Backlash between two mitre gears in a robot's wrist has to be set at assembly, by choosing how far one gear stands from the crossing point of the axes. Design the piece that sets it.

It sits on an 8 mm shaft. Measured outward from the crossing point, the gear's hub ends at 23 mm and the first ball bearing begins at 25. The hub is 19 mm across, as wide as the bearing. The bearing's inner ring is about 11.5 mm across, and only that ring turns with the shaft, at up to 5,900 rpm. The place is greased. One per robot, 400 a year.

The gap is 2 mm, so the piece is a sleeve of that nominal length. A thinner one lets the gear move away from the crossing point and adds backlash; a thicker one takes it up. For that reason it is faced to thickness, and its two faces are all that matters.

The outside is 11 mm. That bears on the turning inner ring and stays off the rest of the bearing, while holding the 19 mm hub clear of the stationary outer ring. The 8.1 mm bore slides over the shaft without play that would matter. Only the gears' thrust presses the hub on it, a few tens of newtons, and C45 doesn't crush under that. It is drilled and parted from bar, then faced, with a film of oil as its only finish.

CAD program (build123d, mm):

```python
"""Bevel shim. Sets the mitre gears' backlash.

z = 0 is its face on the gear's hub, 23 mm from the crossing point; z runs outward.
"""

from build123d import *

def outline(points, plane=Plane.XY):
    with BuildSketch(plane) as sketch:
        Polygon(*points, align=None)
    return sketch.sketch


def turn(profile, place=Location(), mode=Mode.ADD):
    """Revolves (radius, height) points about the z of a place."""
    plane = Plane(place)
    revolve(outline(profile, Plane(place * Rot(90, 0, 0))), Axis(plane.origin, plane.z_dir), mode=mode)


SEAL_WIDTH = 7
FORK_SEAL = (62, 75)
MITRE_BACK = 23
SMALL_BEARING, SMALL_BEARING_Y = (8, 19, 6), (25, 46)  # 698
BEVEL_SEAL, BEVEL_SEAL_Y = (10, 22), 53.5
(_inner, _outer), _land, _seal, _top = SMALL_BEARING_Y, FORK_SEAL[0] / 2, BEVEL_SEAL[1] / 2, BEVEL_SEAL_Y + SEAL_WIDTH
SHIM, SPACER = [(SMALL_BEARING[0] + 0.1, 11, length) for length in (_inner - MITRE_BACK, _outer - _inner - SMALL_BEARING[2])]


def make_sleeve(bore, outer, length):
    with BuildPart() as sleeve:
        turn([(bore / 2, 0), (outer / 2, 0), (outer / 2, length), (bore / 2, length)])
    return sleeve.part


result = make_sleeve(*SHIM)
```
